A mobile robot's front half rocks in its chassis by up to 3 degrees, and this pin is the pivot on one side. It must stay fixed in a steel arm 15 mm thick with a reamed 20 mm bore, and turn in two plain bushes of 20 mm bore. Measured from the arm's middle plane, the inner bush runs from 7.5 to 29 mm and the outer one from 10.5 to 32 mm on the far side; each starts with a 1.5 mm flange of 30 mm diameter. The pin carries 3.5 kN across its axis, and up to 140 N m that tries to tilt the arm. It works indoors without added grease, and 600 are needed a year.

The two jobs want two fits on one diameter. The middle is 20.05 mm, a press fit in the arm's 20 mm bore, and the journals are 19.96 mm, so they turn in the bushes. A 0.5 mm taper leads the pressed part in.

A collar of 28 × 3 mm stops the pin against the arm's outer face. It also fills the 3 mm between the arm and the outer bush, so the arm cannot drift sideways.

The bush centres are 39.5 mm apart. The tilting moment puts 140 / 0.0395 = 3.5 kN on each, and about half the radial load makes it 5.3 kN. Its lever to the collar or arm face is 10.75 mm, which gives 57 N m and 73 MPa in the 19.96 mm journal. Tempered 42CrMo4 has ample margin for that, even with a sharp shoulder.

The pin is turned from tempered bar, 61 mm long. Both ends have 1 mm chamfers to enter the bushes, and it is blackened.

CAD program (CadQuery, mm):

```python
"""Hinge pin. Its middle is pressed into the arm up to the collar; both ends run in bushes."""

import cadquery as cq

LEAD_IN = 0.5
FIT = 0.04  # play of the journals in their bushes, taken off the pin
ARM_T = 15
PIN_D, PIN_PRESS, PIN_COLLAR, HINGE_BUSH = 20, 0.05, (28, 3), (23, 30, 1.5)
BLOCK = (60, 50, 20)


def section(*points):
    """Half the section of a round piece, from (diameter, height) points."""
    return cq.Workplane("XZ").polyline([(d / 2, z) for d, z in points]).close()


PIN_JOURNAL, PIN_SHOULDER = PIN_D - FIT, ARM_T / 2 + PIN_COLLAR[1]
PIN_ENDS = (-ARM_T / 2 - HINGE_BUSH[2] - BLOCK[2], PIN_SHOULDER + HINGE_BUSH[2] + BLOCK[2])
PIN_INNER = [
    (PIN_JOURNAL - 2, PIN_ENDS[0]),
    (PIN_JOURNAL, PIN_ENDS[0] + 1),
    (PIN_JOURNAL, -ARM_T / 2),
    (PIN_D + PIN_PRESS, LEAD_IN - ARM_T / 2),
    (PIN_D + PIN_PRESS, ARM_T / 2),
    (PIN_COLLAR[0], ARM_T / 2),
]
PIN_OUTER = [
    (PIN_JOURNAL - 2, PIN_ENDS[1]),
    (PIN_JOURNAL, PIN_ENDS[1] - 1),
    (PIN_JOURNAL, PIN_SHOULDER),
    (PIN_COLLAR[0], PIN_SHOULDER),
]

pin = section((0, PIN_ENDS[0]), *PIN_INNER, *PIN_OUTER[::-1], (0, PIN_ENDS[1])).revolve(
    360, (0, 0, 0), (0, 1, 0)
)

result = pin
```
